This case holds a truck's wheel gears and hangs under its turntable. Datum: steering axis and floor; x across, wheel centred on x = 0.

- Room in x: 41 (wheel side) to 113 (lid).
- Axes at y = 0: axle z = 115, countershaft 217, motor 310.75.
- Gear tip radii: 87 (x 86–108), 76.5 (68–84), 20.3.
- Axle: bearing 40 × 80 × 18 from the wheel side, seal 40 × 55 × 7 inside it.
- Countershaft: bearing 17 × 40 × 12, x 54–66; its end needs a 14 mm anvil at assembly.
- Motor, wheel side: pilot 110, four M8 on 145.
- Lid: M6 screws, two 6 mm dowels.
- Turntable at z = 405: M10 at (54, ±83), (82, ±58), (100, ±24); 8 mm dowels at (52, ±30).
- Tread forces in a stop: 6.5 kN up, 2.8 kN along.
- Greased; 300 a year.

At 300 a year a casting pattern and its machining fixtures don't pay, so I mill the case from 6061-T6 plate, from both sides. It is an open tray: a 25 mm floor toward the wheel, and one pocket that follows the gears with 2 to 2.5 mm of room round the two large ones.

The block is 190 mm wide, which leaves 6 mm of wall beside the largest gear and 7 below it. The floor is deep enough for the axle's bearing and seal in line, 18 + 7 mm.

Braking tilts the case with 2.8 kN × 0.405 m = 1.1 kN m. With the 6.5 kN acting beside the case as well, the worst turntable screw carries about 3.3 kN, little for an M10; it grips 20 mm of thread because aluminium is soft. The lid takes eight M6.

Behind the countershaft a 16 mm threaded port lets the anvil reach the shaft's end. A plug closes it afterwards.

CAD program (CadQuery, mm):

```python
"""Gear case. Drawn in y and z, with the face toward the wheel on z = 0."""

import cadquery as cq

HOUSING_FIT = 0.02
AXLE_SEAT = (80, 18)
COUNTER_SEAT = (40, 12)
SIDES = (-1, 1)
WHEEL_D = 230
AXLE_Z = WHEEL_D / 2
FAST = (1.5, 25, 100)  # module, pinion, gear
SLOW = (2, 17, 85)
COUNTER_Z = AXLE_Z + SLOW[0] * (SLOW[1] + SLOW[2]) / 2
MOTOR_Z = COUNTER_Z + FAST[0] * (FAST[1] + FAST[2]) / 2
CASE_X = 41
CASE_FLOOR = 25
CASE_W = 72
CASE_HALF = 95
CASE_LOW = 19
CASE_TOP = 405
LID_HOLES = [(s * y, z) for s in SIDES for y, z in ((72, 44), (84, 172), (76, 285), (45, 368))]
LID_DOWELS = [(-84, 255), (84, 320)]
PORT_D = 16
SEAL_D = 55
PINION_WAY = 47
RELIEF = (32, 2)
PILOT_DEEP = 6
MOTOR_PILOT = 110
MOTOR_PCD = 145
CASE_SCREWS = [(s * y, x) for x, y in ((54, 83), (82, 58), (100, 24)) for s in SIDES]
CASE_DOWELS = [(s * 30, 52) for s in SIDES]


def case_outline(top):
    return (
        cq.Workplane("XY")
        .center(0, (CASE_LOW + top) / 2)
        .rect(2 * CASE_HALF, top - CASE_LOW)
        .extrude(CASE_W)
        .edges("|Z and <Y")
        .fillet(50)
        .edges("|Z and >Y")
        .fillet(8)
    )


def gear_room():
    floor = cq.Workplane("XY", origin=(0, 0, CASE_FLOOR))
    room = floor.moveTo(0, AXLE_Z).circle(89).extrude(CASE_W)
    for z, r in ((COUNTER_Z, 79), (MOTOR_Z, 45)):
        room = room.union(floor.moveTo(0, z).circle(r).extrude(CASE_W, combine=False))
    return (
        room.edges("|Z")
        .filter(lambda e: AXLE_Z + 1 < e.Center().y < MOTOR_Z - 1 and abs(e.Center().y - COUNTER_Z) > 1)
        .fillet(15)
    )


back = cq.Workplane("XY")
floor = cq.Workplane("XY", origin=(0, 0, CASE_FLOOR))
seat_floor = cq.Workplane("XY", origin=(0, 0, CASE_FLOOR - COUNTER_SEAT[1]))
rim = cq.Workplane("XY", origin=(0, 0, CASE_W))
top = cq.Workplane("XZ", origin=(0, CASE_TOP, -CASE_X))

case = case_outline(CASE_TOP).cut(gear_room())

case = (
    case.copyWorkplane(back)
    # bearing 6208, which floats along the axis
    .pushPoints([(0, AXLE_Z)]).circle(AXLE_SEAT[0] / 2).cutBlind(AXLE_SEAT[1])
    # shaft seal 40 x 55
    .copyWorkplane(back).pushPoints([(0, AXLE_Z)]).circle(SEAL_D / 2).cutBlind(CASE_W)
    .copyWorkplane(back).pushPoints([(0, MOTOR_Z)]).circle(PINION_WAY / 2).cutBlind(CASE_W)
    # 130 servo flange
    .copyWorkplane(back).pushPoints([(0, MOTOR_Z)]).circle(MOTOR_PILOT / 2).cutBlind(PILOT_DEEP)
    .copyWorkplane(back).center(0, MOTOR_Z).polarArray(MOTOR_PCD / 2, 45, 360, 4).circle(8 / 2).cutBlind(20)
)

case = (
    case.copyWorkplane(floor)
    # bearing 6203
    .pushPoints([(0, COUNTER_Z)]).circle((COUNTER_SEAT[0] - HOUSING_FIT) / 2).cutBlind(-COUNTER_SEAT[1])
    .copyWorkplane(seat_floor).pushPoints([(0, COUNTER_Z)]).circle(RELIEF[0] / 2).cutBlind(-RELIEF[1])
    # plugged port for the anvil that backs the countershaft, and the drift that drives it out
    .copyWorkplane(back).pushPoints([(0, COUNTER_Z)]).circle(PORT_D / 2).cutBlind(CASE_W)
)

case = (
    case.copyWorkplane(rim).pushPoints(LID_HOLES).circle(6 / 2).cutBlind(-18)
    .copyWorkplane(rim).pushPoints(LID_DOWELS).circle(6 / 2).cutBlind(-14)
    .copyWorkplane(top).pushPoints(CASE_SCREWS).circle(10 / 2).cutBlind(26)
    .copyWorkplane(top).pushPoints(CASE_DOWELS).circle(8 / 2).cutBlind(16)
)

result = case
```
